This is the rear face of a hospital robot, the side its users see and touch. 200 a year, wiped with disinfectant.

Datum: centreline x = 0, y forward from midway between the axles, floor z = 0; mm.

- Side panels end at y -284. Their outer face: x ±178 at z 128, ±214 at z 385, ±223 at z 656.
- Lid flap: x ±194, down to z 606. Its outer face leans out by 3 degrees, from y -322 at z 659 to y -325 at its lower edge. Fingers must get behind it.
- Lamp 236 x 36, round ends, z 439. Camera barrel 26, z 507.
- Emergency stop: 22.3 panel hole near z 338, easy to hit from above and behind.
- Two range sensors: holes 42 x 16, x ±169, z 301.
- Battery door 278 x 164, from z 146 to 307.
- Held by bonded blocks at z 405 and 535, and by M5 screws from below at x ±103, y -294.5.

A large, shallow face at 200 a year suits vacuum forming: one cheap tool, and ABS that takes paint. The sheet is drawn into a hollow tool, so the outside copies the tool and its edges stay crisp. The wall is drawn 3 mm throughout, and the sides have 1.5 degrees of draft.

The formed wall won't be 3 mm everywhere. The two corner posts beside the lid's flap are up to 27 mm wide and 26 deep, so 27 mm of sheet must line 27 + 2 x 26 = 79 mm, and vacuum alone would leave about a third of its thickness there. A plug must push the sheet into both posts before the vacuum is drawn, and the wall there must be measured on the first shell.

The shell runs from the seam at y -285 back to y -345. Below z 357 the face slopes out as a ledge, which turns the stop button up and back toward the hand. Under the ledge the face leans in again by 10 degrees and carries the door and the range sensors.

Behind the lid's flap the face steps in by 26 mm. The recess starts at z 553, so 53 mm stay open under the flap for fingers, and it clears the flap's ends by 2 mm. Fingers pass its two side edges, and a sheet can't fill a sharp corner of a hollow tool, so they have a radius of 5 mm, which runs on along the lower edge. At the face it opens the gap beside the flap to 7 mm.

All openings are routed after forming, square to their own facet. The door gets 2 mm of gap all round. The sole's holes are 6.6 mm for M5, so the seam can be set.

CAD program (build123d, mm):

```python
"""Rear shell."""

from functools import cache
from math import radians, tan
from build123d import *

TRACK = 468
WALL = 3
DRAFT = 1.5
HEM_Z, WAIST_Z, TOP_Z = 128, 385, 656
WAIST_X, WAIST_R, UPPER_LEAN, LOWER_LEAN = 214, 100, 2, 8
REAR_Y, REAR_EDGE_R = -322, 8
LEDGE_Z, LEDGE_TIP_Y, LEDGE_TIP_Z, TAIL_LEAN = 357, -345, 319, 10
RECESS_X, RECESS_Y, RECESS_Z, RECESS_SLOPE, RECESS_EDGE_R = 196, -296, 553, 30, 5
CROWN_Z = 745
EDGE_R = 14
REAR_SEAM = -285
HEM_HOLE = 6.6
SOLE_X = 103
SOLE_V = 9.5
LAMP_Z = 439
LAMP_L = 236
LAMP_H = 36
CAMERA_Z = 507
BARREL_D = 26
STOP_HOLE = 22.3
SONAR_X = 169
SONAR_V = -18
SONAR_H = 20
SONAR_HOLE = (42, 16)
DOOR_X, DOOR_V, DOOR_GAP, DOOR_R = 139, (-176, -12), 2, 4
SHEET = 2
SIDES = (-1, 1)
CUT = Mode.SUBTRACT


def slope(angle):
    return tan(radians(angle))


def pair(dx, at=(0, 0)):
    return [(at[0] + i * dx / 2, at[1]) for i in SIDES]


def half_width(z):
    return WAIST_X + (z - WAIST_Z) * slope(UPPER_LEAN if z > WAIST_Z else LOWER_LEAN)


def across(y):
    """The upright plane at y, with x and z as its own axes."""
    return Plane.XZ.offset(-y)


def block(xs, ys, zs, mode=Mode.ADD):
    with Locations([tuple(sum(span) / 2 for span in (xs, ys, zs))]):
        Box(*(abs(b - a) for a, b in (xs, ys, zs)), mode=mode)


def pierce(plane, points, d, reach=SHEET + 1):
    """Holes square to a plane, reach deep to both sides of it."""
    with Locations(plane), Locations(*points):
        Cylinder(d / 2, 2 * reach, mode=CUT)


def pane(w, h, r, at=(0, 0)):
    """A window with round corners; with r = h / 2, a slot."""
    with BuildSketch() as sketch, Locations(at):
        SlotOverall(w, h) if 2 * r >= h else RectangleRounded(w, h, r)
    return sketch.sketch


REAR_FACE = Plane((0, REAR_Y, 0), (1, 0, 0), (0, -1, 0))
LEDGE = Plane((0, (REAR_Y + LEDGE_TIP_Y) / 2, (LEDGE_Z + LEDGE_TIP_Z) / 2), (1, 0, 0), (0, LEDGE_TIP_Z - LEDGE_Z, REAR_Y - LEDGE_TIP_Y))
TAIL = Plane((0, LEDGE_TIP_Y, LEDGE_TIP_Z), (1, 0, 0), (0, -1, -slope(TAIL_LEAN)))
SOLE = Plane((0, REAR_SEAM, HEM_Z), (1, 0, 0), (0, -slope(DRAFT), -1))


@cache
def rear_form(inset):
    """The rear shell as a full body, inset from its show face and run on past its trim lines."""
    past, high, low = 12, TOP_Z + 35, HEM_Z - 60
    with BuildPart() as form:
        with BuildSketch(across(REAR_SEAM + past)) as section:
            right = [(half_width(z), z) for z in (HEM_Z, WAIST_Z, high)]
            Polygon(*right, *[(-x, z) for x, z in right[::-1]], align=None)
            offset(amount=past * slope(DRAFT) - inset, kind=Kind.INTERSECTION)
            hem, waist, top = section.vertices().group_by(Axis.Y)
            fillet(hem + top, EDGE_R - inset)
            fillet([section.vertices().sort_by_distance(v)[0] for v in waist], WAIST_R - inset)
        extrude(amount=90, taper=DRAFT)
        with BuildSketch(Plane.YZ) as profile:
            Polygon((REAR_Y, high + 60), (REAR_Y, LEDGE_Z), (LEDGE_TIP_Y, LEDGE_TIP_Z), (LEDGE_TIP_Y + (LEDGE_TIP_Z - low) * slope(TAIL_LEAN), low), (0, low),
                    (0, high + 60), align=None)
            offset(amount=-inset, kind=Kind.INTERSECTION)
            fillet(profile.vertices().sort_by(Axis.X)[0], 10 - inset)
            fillet(profile.vertices().sort_by_distance((REAR_Y, LEDGE_Z, 0))[0], 6 + inset)
        extrude(amount=TRACK, both=True, mode=Mode.INTERSECT)
        edges = [e for face in form.faces() if face.normal_at().Y < -0.5 for e in face.edges()]
        fillet([e for e in edges if sum(e.is_same(other) for other in edges) == 1], REAR_EDGE_R - inset)
        add(finger_recess(inset), mode=CUT)
        block((-TRACK, TRACK), (-TRACK, 0), (0, TOP_Z + 10 - inset), Mode.INTERSECT)  # gives the recess's side edges a flat end
        rim = [form.edges().sort_by_distance((s * (RECESS_X + inset), REAR_Y + inset, TOP_Z))[0] for s in SIDES]
        fillet(rim, RECESS_EDGE_R - inset)  # runs on along the recess's lower edge
    return form.part


def finger_recess(inset):
    """The room behind the lid's flap, between the corner posts."""
    walls = [Plane((0, RECESS_Y, 0), z_dir=(0, 1, 0)), Plane((0, REAR_Y, RECESS_Z), z_dir=(0, 1, -slope(RECESS_SLOPE))),
             *(Plane((s * RECESS_X, REAR_Y, 0), z_dir=(s, slope(DRAFT), 0)) for s in SIDES)]
    with BuildPart() as room:
        block((-TRACK, TRACK), (REAR_Y - 20, 0), (LAMP_Z, CROWN_Z))
        for wall in walls:
            split(bisect_by=wall.offset(-WALL), keep=Keep.BOTTOM)
        offset(amount=WALL + inset, kind=Kind.ARC)
    return room.part


def window(plane, sketch):
    extrude(plane.offset(-WALL / 2) * sketch, amount=WALL / 2 + 1, both=True, mode=CUT)


DOOR_H, DOOR_MIDDLE = DOOR_V[1] - DOOR_V[0], (0, sum(DOOR_V) / 2)
LAMP_HOLE, CAMERA_HOLE = (LAMP_L + 0.6, LAMP_H + 0.6), BARREL_D + 0.4
DOOR_HOLE = (2 * (DOOR_X + DOOR_GAP), DOOR_H + 2 * DOOR_GAP, DOOR_R + DOOR_GAP)
SOLE_SCREWS = pair(2 * SOLE_X, (0, SOLE_V))


def end_face_windows(face, facet, sonar_x):
    window(face, pane(*LAMP_HOLE, LAMP_H, (0, LAMP_Z)))
    pierce(face, [(0, CAMERA_Z)], CAMERA_HOLE, WALL + 1)
    for side in SIDES:
        window(facet, pane(*SONAR_HOLE, SONAR_H, (side * sonar_x, SONAR_V)))


with BuildPart() as shell:
    add(rear_form(0))
    add(rear_form(WALL), mode=CUT)
    block((-TRACK, TRACK), (-TRACK, REAR_SEAM), (0, TOP_Z), Mode.INTERSECT)
    end_face_windows(REAR_FACE, TAIL, SONAR_X)
    window(TAIL, pane(*DOOR_HOLE, DOOR_MIDDLE))
    pierce(LEDGE, [(0, 0)], STOP_HOLE, WALL + 1)
    pierce(SOLE, SOLE_SCREWS, HEM_HOLE, WALL + 1)

result = shell.part
```
